A boat's steered leg turns in an open box frame that must not rack sideways. This part stiffens the frame's after side.

The frame:
- Two horizontal plates, 200 mm wide and 30 thick, with 240 mm clear between them.
- Two upright side plates, 15 mm thick and 170 deep, screwed to their ends. The frame is 230 mm wide overall.
- All after edges are flush, in aluminium, and can be tapped.

Needs:
- The leg pushes the lower plate sideways with up to 20 kN in a hard turn. The frame is held at its upper plate.
- 25 mm is free behind the frame.
- It can be removed with hand tools.
- Sea water splashes it constantly.
- One a year.

Without a web the side plates would bend about their thin direction. 20 kN over 240 mm puts 1.2 kN·m into each end of each plate, about 188 MPa even with no openings. A flat sheet across the back carries the same force in shear.

I use 6 mm 6061, laser-cut and anodised, 230 x 300 mm, so that it covers the edges of all four plates. 20 kN over 230 x 6 mm is 14.5 MPa.

The joints need more care than the sheet. Four M8 screws go into each horizontal plate. If the lower four take all the force, each presses the 6 mm sheet at about 104 MPa. Five more down each side tie the web to the uprights, spaced 50 mm. All eighteen holes are 8.4 mm.

Sheet and screw heads together stand 14 mm proud. That leaves 11 mm behind the heads, too little for a hex key or for the screws to back out, so the frame has to be lifted out of the boat before the web comes off.

The model, in build123d:

```python
"""Frame web, drawn flat: x runs across the boat and y upward. y is a height in the boat, so the lower edge lies at y = 1595."""

from build123d import *

PLATE_W = 200
PLATE_T = 30
FOOT_Z = 1595
HEAD_Z = 1865
CHEEK_T = 15
WEB_T, WEB_SCREW_X, WEB_SCREW_Z = 6, (-64, -32, 32, 64), range(1635, 1850, 50)  # the web across the frame's back takes the leg's side load
SIDES = (1, -1)


def cut_rounds(d, *spots):
    if spots:
        with Locations(*spots):
            Circle(d / 2, mode=Mode.SUBTRACT)


def web_screws():
    return [(x, z + PLATE_T / 2) for x in WEB_SCREW_X for z in (FOOT_Z, HEAD_Z)] + [(s * (PLATE_W + CHEEK_T) / 2, z) for s in SIDES for z in WEB_SCREW_Z]


with BuildPart() as web:
    with BuildSketch():
        with Locations((0, FOOT_Z)):
            RectangleRounded(PLATE_W + 2 * CHEEK_T, HEAD_Z + PLATE_T - FOOT_Z, 6, align=(Align.CENTER, Align.MIN))
        cut_rounds(8.4, *web_screws())
    extrude(amount=WEB_T)

result = web.part
```
